One leg of our panel gantry also carries the control cabinet and brings cables and air up to the machine. Heights here are from the leg's lower end.

It is welded between a foot plate and a head plate 2,110 mm above. The cabinet's floor and roof have a notch 204 mm wide and 202 mm deep for it, sealed with a bead. The cabinet's back panel, 2 mm thick, lies on the leg's rear face and has screw holes for M6, 70 mm either side of the middle, at 530, 910, 1,290 and 1,670 mm.

On the side face inside the cabinet, six cables enter at 780 mm through a snap-in membrane for an 89 mm hole, and an M6 earth screw sits at 580 mm. A 12 mm air hose enters the rear face at 1,080 mm, in a grommet for a 20 mm hole.

A crash into an end stop pushes with 3.4 kN toward that side face, 2,485 mm up. 40 a year.

This leg has to be a column and a duct at once, so a closed tube suits it. I choose 200 x 200 x 6 square tube in S235, sawn to 2,110 mm. It leaves 2 mm to the notch on each side for the sealant.

The stop bends its root with 3.4 × 2.485 = 8.4 kN m. With a section modulus of 283 cm³ that is 30 MPa. The 89 mm cable hole lies in a loaded face, but higher up, where the moment is 5.8 kN m. The weakened section has 201 cm³ and sees 29 MPa, before the local rise at the hole's edge. So the hole needs no reinforcement.

The 6 mm wall takes six turns of M6 thread. The eight cabinet screws and the earth screw therefore go straight into the tube, with no nuts inside a closed section. A hole saw cuts the cable hole and a drill makes the 20 mm hose hole, both through one wall only.

The model, in OpenSCAD:

```openscad
// Cabinet leg.

$fn = 96;

SIDES = [-1, 1];
PORTAL_H = 2350;
TUBE = 200;
TUBE_R = 12;
TUBE_WALL = 6;
FOOT_T = 20;
LEG_HEAD_T = 20;
LEG_L = PORTAL_H - TUBE - LEG_HEAD_T - FOOT_T;
PULL_HOLE = 89;
LEG_EARTH_Z = 600;
LEG_CABLE_Z = 800;
LEG_AIR_Z = 1100;
AIR_HOLE = 20;
CABINET_Z = 1120;
LEG_SCREWS = [for (s = SIDES, z = [-570 : 380 : 570]) [s * 70, z]];
eps = 0.1;

module rounded_square(w, h, r) {
    offset(r = r) square([w - 2 * r, h - 2 * r], center = true);
}

module tube_section(w, h, wall) {
    difference() {
        rounded_square(w, h, TUBE_R);
        rounded_square(w - 2 * wall, h - 2 * wall, TUBE_R - wall);
    }
}

// A hole through the +X wall
module drill_x(d, z) {
    translate([TUBE / 2 - TUBE_WALL - eps, 0, z])
        rotate([0, 90, 0])
            cylinder(d = d, h = TUBE_WALL + 2 * eps);
}

// A hole through the +Y wall
module drill_y(d, x, z) {
    translate([x, TUBE / 2 - TUBE_WALL - eps, z])
        rotate([-90, 0, 0])
            cylinder(d = d, h = TUBE_WALL + 2 * eps);
}

module cabinet_leg() {
    difference() {
        linear_extrude(height = LEG_L) tube_section(TUBE, TUBE, TUBE_WALL);
        drill_x(PULL_HOLE, LEG_CABLE_Z - FOOT_T);
        drill_y(AIR_HOLE, 0, LEG_AIR_Z - FOOT_T);
        for (p = LEG_SCREWS) drill_y(6, p[0], CABINET_Z + p[1] - FOOT_T);
        drill_x(6, LEG_EARTH_Z - FOOT_T);
    }
}

cabinet_leg();
```
